Drive wheel for a light indoor robot, carried only by a micro servo's output. Axial sizes are in mm from the outer face of the servo's horn, outward positive.

- Tyre: bought silicone, 60 × 8, made for a 54 rim and stretched on. Round the middle of its bore runs a groove 0.8 deep, 3.2 wide at the mouth and 0.8 at the bottom. The tyre must not creep off sideways. It runs from -4.5 to 3.5.
- Horn: two blades, 36 tip to tip, 1.5 thick, 7.2 across the hub and 4.4 at the tips. It is to drive the wheel.
- The servo's shaft ends at -1.2 and has a hole 6.5 deep for a 2 mm tapping screw, 10 long, put in from outside.
- The servo's collar, 11.6 across, reaches -4.2.
- Torque at stall is 0.15 N m. The wheel carries up to 7 N when a hand leans on the robot.
- Two per robot, 100 a year.

If the screw alone drove the wheel, reversals could work it loose. So the horn lies in a pocket of its own shape, 1.5 mm deep with 0.25 mm of play, and its tips do the driving. At stall each tip presses with 150/(2 × 15.8) = 4.7 N, against walls 1.6 mm thick.

That pocket and the ridged rim suit printing, in PETG. The outer face lies on the bed, so the spokes run along the layers and nothing needs support.

The pocket's floor is 3.5 mm thick, which puts the outer face level with the tyre's. The 10 mm screw then still has 10 - 3.5 - 1.2 = 5.3 mm in the shaft, and doesn't reach the bottom. The hub is 5 mm high in all and stays clear of the servo's collar.

The rim is 54 mm across, 8 wide and 2 thick. A ridge 0.8 mm high round its middle keeps the tyre on. Six spokes, 4.5 × 3 mm, join it to a 15 mm hub. The stall torque bends them with less than 2 MPa.

The model, in build123d:

```python
"""Wheel. The outer face is z = 0 and z points inward, to the servo; the double horn lies in a pocket on the inner side"""

import math
from build123d import *

M2_CLEAR = 2.2
SERVO_UP = 6.8
SERVO_COLLAR_H = 4
SPLINE_H = 3
SPLINE_TOP = SERVO_UP + SERVO_COLLAR_H + SPLINE_H
HORN_HUB_D, HORN_TIP_D, HORN_T, HORN_REACH = 7.2, 4.4, 1.5, 18
HORN_TOP = SPLINE_TOP + 1.2
SIDE_X = 32.5  # underside of the servo's ears, from the robot's middle
TYRE_W = 8
WHEEL_X = 51  # outer face
RIM_D = 54
RIM_WALL = 2
RIM_RIDGE = 0.8
SPOKES, SPOKE_W, SPOKE_T, HUB_D = 6, 4.5, 3, 15
HUB_T = WHEEL_X - SIDE_X - HORN_TOP
CRADLE_WALL, POCKET_PLAY, LEAD_IN = 1.6, 0.25, 0.4
UP = (Align.CENTER, Align.CENTER, Align.MIN)


def corners(sketch, points):
    return [v for v in sketch.vertices() if any(math.dist((v.X, v.Y), p) < 0.01 for p in points)]


def horn_outline(blades, more=0):
    with BuildSketch() as outline:
        Circle(HORN_HUB_D / 2 + more)
        tip, root = HORN_REACH - HORN_TIP_D / 2, HORN_HUB_D / 2 - 0.6
        with PolarLocations(0, blades):
            Polygon((0, -root - more), (tip, -HORN_TIP_D / 2 - more), (tip, HORN_TIP_D / 2 + more), (0, root + more), align=None)
        with PolarLocations(tip, blades):
            Circle(HORN_TIP_D / 2 + more)
    return outline.sketch


def rim_seat():
    """The rim's outside, with the ridge that keeps the tyre on, as (radius, z)."""
    r, mid = RIM_D / 2, TYRE_W / 2
    return [(r, 0), (r, mid - 2 * RIM_RIDGE), (r + RIM_RIDGE, mid - RIM_RIDGE / 2), (r + RIM_RIDGE, mid + RIM_RIDGE / 2), (r, mid + 2 * RIM_RIDGE), (r, TYRE_W)]


inner = RIM_D / 2 - RIM_WALL
with BuildPart() as wheel:
    with BuildSketch(Plane.XZ) as rim:
        Polygon((inner, TYRE_W), (inner, 0), *rim_seat(), align=None)
        chamfer(corners(rim, [(RIM_D / 2, 0), (RIM_D / 2, TYRE_W)]), LEAD_IN)
    revolve(axis=Axis.Z)
    with BuildSketch():
        Circle(HUB_D / 2)
        with PolarLocations((inner + RIM_WALL / 2) / 2, SPOKES):
            Rectangle(inner + RIM_WALL / 2, SPOKE_W)
    extrude(amount=SPOKE_T)
    Cylinder(HUB_D / 2, HUB_T + HORN_T, align=UP)
    extrude(horn_outline(2, POCKET_PLAY + CRADLE_WALL), amount=HUB_T + HORN_T)
    with BuildSketch(Plane.XY.offset(HUB_T)):
        add(horn_outline(2, POCKET_PLAY))
    extrude(amount=HORN_T, mode=Mode.SUBTRACT)
    mouth_wire = wheel.faces().filter_by(Plane.XY).filter_by_position(Axis.Z, HUB_T + HORN_T - 0.01, HUB_T + HORN_T + 0.01)[0].inner_wires()[0]
    chamfer(mouth_wire.edges(), LEAD_IN)
    Hole(M2_CLEAR / 2 + 0.1)

result = wheel.part
```
